This part is the foot of a small upright mast in which a motor screw lifts and lowers a needle.

Datum: middle of the mast tube's lower end; z up.

- Tube: 25 × 38 mm, wall 1.2, pushed on from above and screwed through its front and left walls. Its bore may be 0.55 mm small in x and 0.7 in y.
- Carriage below: a groove 10.1 wide, its floor at z -6.5; M3 screws come up at x 2.25, y -12, 2 and 9.
- Arm between mast and carriage: a fixed wall from z -2.5 to -1, with a slot 12 wide about x 0, along which the foot travels in y.
- Motor: 20 × 20 × 38 mm, hanging from a separate plate at z 45, axis at y -7.
- Guide rod: 6 mm, at y 11.5, parallel to the motor's screw within 0.05 mm.
- A slider's tail, 10.6 mm square round the rod, comes down to z 30, onto a 4 mm rubber ring.
- Two thin leads leave at the left of the foot.
- Needle thrust: 10 N at x 33.
- 300 a year.

Rod and motor screw must agree within 0.05 mm, so one piece should locate both. It is milled standing up from 6061 bar, with the rod seat and two dowel holes for the motor's plate reamed from one zero.

The body is 21.9 × 34.7 mm, smaller than the tube's smallest bore. It lies against the front and left walls, where the screws pull, so the tube's tolerance falls on the other two sides.

A 6 mm floor leaves 1 mm under the motor. Behind the motor a spine rises to z 45 and carries its plate. A well 11.6 mm wide splits the spine above z 26: the slider's tail dips in with 0.5 mm a side, and the rubber ring lies on the well's floor. The rod sits 12 mm deep, twice its diameter.

Below, a tongue of 10 × 32 mm stands in the carriage's groove, and the three M3 threads enter through it. A duct open to the left lets the leads in with their plugs on.

The model, in CadQuery:

```python
"""Mast base."""

import cadquery as cq

PITCH = {2: 0.4, 2.5: 0.45, 3: 0.5, 4: 0.7, 5: 0.8}  # ISO metric coarse
LEAD_IN = 0.4
RIGHT = (1, 0, 0)
REAR = (0, 1, 0)
DOWN = (0, 0, -1)
UP = (0, 0, 1)
SIDES = (-1, 1)
DOWEL_PRESS = 0.02
BOLT_X = 2.25
SADDLE_Z = (-11, 11)
SADDLE_GROOVE = 1.5
MAST_Z = 16
MAST_W = 25
MAST_D = 38
MAST_WALL = 1.2
MAST_IN_X, MAST_IN_Y = MAST_W / 2 - MAST_WALL, MAST_D / 2 - MAST_WALL
CORE_PLAY = (0.7, 0.9)  # the extruded bore may be 0.55 and 0.7 small; the base bears on its front and left walls
MAST_SCREW_X = -7
FOOT_SCREW_Z = 3
SIDE_SCREW_Y, SPINE_SCREW_Z = 12, (9, 33)
Z_ROD_Y = 11.5
Z_ROD_D = 6
Z_ROD_SEAT = 12
BASE_T, SPINE_Y, SPINE_TOP, MOTOR_PLATE_T, PLATE_SCREW = 6, 6, 45, 3, (8.2, 13.8)
PLATE_PIN_Y = 9.3
PLATE_PIN_D = 2.5
PLATE_PIN_L = 8
WELL_W, WELL_Z = 11.6, 26  # the slider's tail dips between the spine's posts
MAST_TONGUE_W, MAST_TONGUE_L, MAST_TONGUE_H = 10, 32, MAST_Z - SADDLE_Z[1] + SADDLE_GROOVE
MAST_BOLT_Y, DUCT_X, DUCT_Y = (-12, 2, 9), -1.5, (1, 6)  # the duct is open to the left, so the leads go in with their plugs on


def block(x, y, z):
    """A block between the limits x, y and z."""
    middle = tuple(sum(v) / 2 for v in (x, y, z))
    return cq.Workplane("XY", origin=middle).box(*(b - a for a, b in (x, y, z)))


def holes(body, points, way, d, depth):
    for p in points:
        body = body.cut(cq.Solid.makeCylinder(d / 2, depth, cq.Vector(*p), cq.Vector(*way)))
    return body


def tapped(body, points, way, m, depth):
    """Blind threads; the core hole runs two pitches deeper."""
    body = holes(body, points, way, m, depth)
    return holes(body, points, way, m - PITCH[m], depth + 2 * PITCH[m])


def seats(body, points, way, d, depth):
    """Reamed or bored H7 seats with a lead-in."""
    body = holes(body, points, way, d, depth)
    for p in points:
        body = body.cut(
            cq.Solid.makeCone(d / 2 + LEAD_IN, d / 2 - LEAD_IN, 2 * LEAD_IN, cq.Vector(*p), cq.Vector(*way))
        )
    return body


def about(middle, size):
    return middle - size / 2, middle + size / 2


CORE_X, CORE_Y = (-MAST_IN_X, MAST_IN_X - CORE_PLAY[0]), (-MAST_IN_Y, MAST_IN_Y - CORE_PLAY[1])
PLATE_SCREWS, PLATE_PINS = ([(s * PLATE_SCREW[0], y) for s in SIDES] for y in (PLATE_SCREW[1], PLATE_PIN_Y))

tongue = (
    block(about(0, MAST_TONGUE_W), about(0, MAST_TONGUE_L), (-MAST_TONGUE_H, 0))
    .edges("|Z")
    .fillet(3)
)
base = (
    block(CORE_X, CORE_Y, (0, SPINE_TOP))
    .edges("|Z")
    .fillet(1)
    .cut(block(CORE_X, (CORE_Y[0], SPINE_Y), (BASE_T, SPINE_TOP)))
    .cut(block(about(0, WELL_W), CORE_Y, (WELL_Z, SPINE_TOP)))
    .union(tongue)
    .cut(block((-MAST_W, DUCT_X), DUCT_Y, (-MAST_TONGUE_H, BASE_T)))
)
base = tapped(base, [(BOLT_X, y, -MAST_TONGUE_H) for y in MAST_BOLT_Y], UP, 3, 10)
base = seats(base, [(0, Z_ROD_Y, WELL_Z)], DOWN, Z_ROD_D, Z_ROD_SEAT)
base = seats(
    base, [(*p, SPINE_TOP) for p in PLATE_PINS], DOWN, PLATE_PIN_D - DOWEL_PRESS / 2, PLATE_PIN_L - MOTOR_PLATE_T
)
base = tapped(base, [(*p, SPINE_TOP) for p in PLATE_SCREWS], DOWN, 2.5, 6)
base = tapped(base, [(MAST_SCREW_X, CORE_Y[0], FOOT_SCREW_Z)], REAR, 2.5, 5.5)
base = tapped(base, [(CORE_X[0], SIDE_SCREW_Y, SPINE_SCREW_Z[0])], RIGHT, 2.5, 5.5)
base = holes(base, [(CORE_X[0], SIDE_SCREW_Y, SPINE_SCREW_Z[1])], RIGHT, 2.5, MAST_IN_X)

result = base
```
